This gear is fixed in the first carrier of a planetary gearbox and drives the second stage. Datum: the carrier's output face, plus toward the output.

- Carrier: 3.5 mm thick, with a through hole of 11 tooth spaces, module 0.6, 6.3 to 7.0 mm across, and a 7.2 mm countersink at the datum.
- A motor shaft in the same hole can come up to -2.75 mm.
- A loose washer, 0.3 mm thick with an 8.4 mm hole, lies on the datum face round the gear.
- Planets: three, 17 teeth, module 0.6, 20 degrees, shift +0.05, centre distance 8.7 mm, between 0.3 and 5.55 mm.
- The next carrier starts at 5.55 mm and turns at another speed.
- Ring: 46 teeth; stage ratio 5.18:1.
- Torque: 0.95 N m peak, both ways, greased.
- Quantity: 3,000 a year.

A ratio of 5.18 with a 46-tooth ring means 11 teeth. That few would be undercut, so the profile is shifted +0.5, past the 0.35 needed. The shift makes the tips pointed; shortening them by 0.15 module leaves lands of 0.25 mm and an outside diameter of 8.22 mm, which passes the washer.

The same teeth serve as the joint. They are hobbed over the whole 7.8 mm length, then ground down to 7.02 mm over the last 2.5 mm. This stub presses into the carrier, 0.02 mm tight across the tips and 0.01 mm on the flanks, with a 0.3 mm lead. The full teeth end in a shoulder that sets the depth. A longer stub would lose the 0.25 mm left to the motor's shaft, all of which the carrier's 0.25 mm of end play can already use up.

Forward of the shoulder the gear is 5.3 mm long, 0.25 mm short of the next carrier. The steel is 16MnCr5, case hardened for the tooth flanks.

The model, in CadQuery:

```python
"""Second sun. Origin on the shoulder that meets the carrier behind it."""

from math import acos, cos, pi, radians, sin, tan
import cadquery as cq

MODULE, PRESSURE_ANGLE = 0.6, 20
SUN_TEETH = (17, 11, 11)
SUN_SHIFT = 0.5
SUN_TOPPING = 0.15  # modules off the suns' tips, which leaves lands of 0.25 or more
THINNING = 0.04
TOOTH_CHAMFER = 0.3
PLANET_W = (5, 5, 9)
STAGE_WASHER_T = 0.3
SPLINE_MAJOR = 7
SPLINE_LEAD = 0.3
STUB_L = (0, 2.5, 3.5)  # the second sun's stub leaves room for the motor's shaft
TIP_PRESS = 0.02
SUN_W = (6, *(w + STAGE_WASHER_T for w in PLANET_W[1:]))
SUN_D = [MODULE * (z + 2 + 2 * SUN_SHIFT - 2 * SUN_TOPPING) for z in SUN_TEETH]


def polar(r, angle):
    return r * cos(angle), r * sin(angle)


def tip_d(teeth, shift):
    return MODULE * (teeth + 2 + 2 * shift)


def root_d(teeth, shift):
    return tip_d(teeth, shift) - 4.5 * MODULE


def toothed(teeth, shift, outer_d, thinning=THINNING):
    """Involute teeth with round roots, the first on +x."""
    alpha = radians(PRESSURE_ANGLE)
    base_r = MODULE * teeth / 2 * cos(alpha)
    root_r = root_d(teeth, shift) / 2
    tip_r = outer_d / 2
    foot_r = max(base_r, root_r)
    half = (pi / 2 + 2 * shift * tan(alpha) - thinning / MODULE) / teeth + tan(alpha) - alpha
    radii = [foot_r + (tip_r - foot_r) * (i / 5) ** 1.5 for i in range(6)]
    flank = [(r, half - tan(acos(base_r / r)) + acos(base_r / r)) for r in radii]
    pitch = 2 * pi / teeth
    outline = cq.Workplane("XY").moveTo(*polar(foot_r, -flank[0][1]))
    for mid in (k * pitch for k in range(teeth)):
        rising = [polar(r, mid - a) for r, a in flank]
        falling = [polar(r, mid + a) for r, a in reversed(flank)]
        outline = (
            outline.spline(rising[1:], includeCurrent=True)
            .threePointArc(polar(tip_r, mid), falling[0])
            .spline(falling[1:], includeCurrent=True)
            .threePointArc(polar(root_r, mid + pitch / 2), polar(foot_r, mid + pitch - flank[0][1]))
        )
    return outline.close()


def end_relief(d, depth, height):
    """Ring that takes the end of a gear's teeth down by depth outside the diameter d, with a 45 degree slope inside it."""
    r = d / 2
    return (
        cq.Workplane("XZ", origin=(0, 0, height))
        .polyline([(r - depth, 0), (r, -depth), (d, -depth), (d, depth), (r, depth)])
        .close()
        .revolve(360, (0, 0), (0, 1))
    )


stage = 1

stub_r, stub_l = (SPLINE_MAJOR + TIP_PRESS) / 2, STUB_L[stage]
stub_relief = (
    cq.Workplane("XZ")
    .polyline([(stub_r, 0), (stub_r, SPLINE_LEAD - stub_l), (stub_r - SPLINE_LEAD, -stub_l),
               (2 * stub_r, -stub_l), (2 * stub_r, 0)])
    .close()
    .revolve(360, (0, 0), (0, 1))
)
sun = (
    toothed(SUN_TEETH[stage], SUN_SHIFT, outer_d=SUN_D[stage])
    .extrude(stub_l + SUN_W[stage])
    .translate((0, 0, -stub_l))
    .cut(stub_relief)
    .cut(end_relief(SUN_D[stage], TOOTH_CHAMFER, SUN_W[stage]))
)

result = sun
```
